Ten hoses and cables run to a moving shuttle as one flat bonded band. It is held at both ends of its rolling loop, once on a fixed shelf and once on the shuttle. The same clamp should serve both. Datum: middle of the band on the surface it lies on, in mm.

- Lines side by side, from −x: two of 8, six of 6, two of 4; 60 wide in all.
- Each line must be gripped, the thin ones too, and none may be cut or pinched shut. Some carry water or vacuum.
- Both surfaces have M5 threads at x ±36.
- The shuttle travels 430 at up to 0.5 m/s, so the grip is tugged at each end of travel.
- A wall stands 49 from the middle on the −x side; 50 is free above.
- No particles from rubbing.
- 20 a year.

A flat bar would squash the 8 mm hoses before it touched the 4 mm cables. So the underside is stepped: 7.5 high over the two thick hoses, 5.5 over the next six lines and 3.5 over the last two. Each line is squeezed by 0.5, and the feet then meet the surface, so tightening the screws further can't crush a line. It can crush the clamp, though: at the 5 N m usual for an M5, a cap screw's head would press on the acetal with 150 MPa, over twice what it bears. 1 N m still gives 1 kN a screw, at 30 MPa, and is enough.

The recess is 61 wide, 1 more than the band. Feet of 11.5 on either side take 5.5 holes for the M5 screws, which makes the clamp 84 wide and leaves 7 to the wall.

It is 20 along the band and 15 high. Over the thickest hoses 7.5 of material remains as a bridge.

Acetal is smooth and kind to hoses, and sheds little. Twenty a year don't pay for a mould, so I mill it from bar, underside first. The upright corners have a radius of 2. The recess's edges across the band, where the lines come out at either end, are rounded to 1, since square ones would press 0.5 deep into lines that are tugged there; 18 of full grip remain.

The model, in FreeCAD:

```python
"""Band clamp. A bridge that squeezes the band's hoses and its thinner lines onto what it stands on."""

import FreeCAD as App
import Part
from FreeCAD import Vector

BAND = (8, 8, 6, 6, 6, 6, 6, 6, 4, 4)           # for wafer and master in turn: coolant, gap vacuum, chuck vacuum, heater, thermocouples
BAND_CLAMP, BAND_CLAMP_PITCH, BAND_SQUEEZE = (84, 20, 15), 72, 0.5
MOUTH_R = 1                                     # on the recess's edges across the band, where the lines come out
CLEAR = {3: 3.4, 4: 4.5, 5: 5.5, 6: 6.6, 8: 9, 10: 11, 12: 13.5, 36: 37}

(w, t, h), left = BAND_CLAMP, -(sum(BAND) + 1) / 2
clamp = Part.makeBox(w, t, h, Vector(-w / 2, -t / 2, 0))
clamp = clamp.makeFillet(2, [e for e in clamp.Edges if e.BoundBox.ZLength > h / 2])

for d in sorted(set(BAND)):
    length = sum(line_d for line_d in BAND if line_d >= d) + 1
    clamp = clamp.cut(Part.makeBox(length, t, d - BAND_SQUEEZE, Vector(left, -t / 2, 0)))
    for side in (-1, 1):  # a square bar along the edge, less the round that stays
        bar = Part.makeBox(length, 2 * MOUTH_R, 2 * MOUTH_R, Vector(left, side * t / 2 - MOUTH_R, d - BAND_SQUEEZE - MOUTH_R))
        stays = Part.makeCylinder(MOUTH_R, length, Vector(left, side * (t / 2 - MOUTH_R), d - BAND_SQUEEZE + MOUTH_R), Vector(1, 0, 0))
        clamp = clamp.cut(bar.cut(stays))

for x in (-BAND_CLAMP_PITCH / 2, BAND_CLAMP_PITCH / 2):
    clamp = clamp.cut(Part.makeCylinder(CLEAR[5] / 2, h, Vector(x, 0, 0)))

result = clamp.removeSplitter()
Part.show(result)
```
